This plate closes the top of a trailer jack's column and carries the gear housing. Take the centre of its upper face as datum.

Below it stands a tube, 50.8 mm outside and 45.2 mm inside. A thrust bearing, 35 mm across with its balls on a 26 mm circle, pushes up against the middle with 20 kN. A 17 mm spindle turns through the centre. The housing's base above is 60 × 90 mm, the 90 along y, and takes four M8 screws from below at (±19, ±37). Their serrated washers also carry the motor's return current into the plate. Between tube and housing pass 76 N m.

It sits outdoors in spray. Quantity: 20,000 a year.

Bending between bearing and tube decides the thickness. Across the middle the moment is 20 kN / π × (24 - 13) mm = 70 N m, and the 19 mm hole leaves 41 mm of the 60 mm width. At 8 mm that is a mean of 160 MPa. At 6 mm it would be 285 MPa, too near S355's yield once the rise at the hole's edge is added.

The outline matches the housing's base, 60 × 90 mm with 4 mm corners. S355 sheet welds to the tube and can be stamped. The four 9 mm screw holes leave only 3.5 mm to the edge, less than half the sheet's thickness, so they are drilled after blanking. The coat is masked where the washers must make contact.

The model, in OpenSCAD:

```openscad
// Top plate. Origin in the centre of its lower face, 8 mm below the datum.

$fn = 96;

top_w = 60;
top_l = 90;
top_t = 8;
top_r = 4;
top_hole = 19;
head_screw = [19, 37];
head_screw_hole = 9; // for M8 socket screws

eps = 0.01;

module at_corners(x, y, about = [0, 0]) {
    for (i = [-1, 1], j = [-1, 1])
        translate([about[0] + i * x, about[1] + j * y])
            children();
}

module top_plate() {
    difference() {
        linear_extrude(top_t)
            offset(r = top_r)
                square([top_w - 2 * top_r, top_l - 2 * top_r], center = true);

        translate([0, 0, -eps])
            cylinder(d = top_hole, h = top_t + 2 * eps);

        at_corners(head_screw[0], head_screw[1])
            translate([0, 0, -eps])
                cylinder(d = head_screw_hole, h = top_t + 2 * eps);
    }
}

top_plate();
```
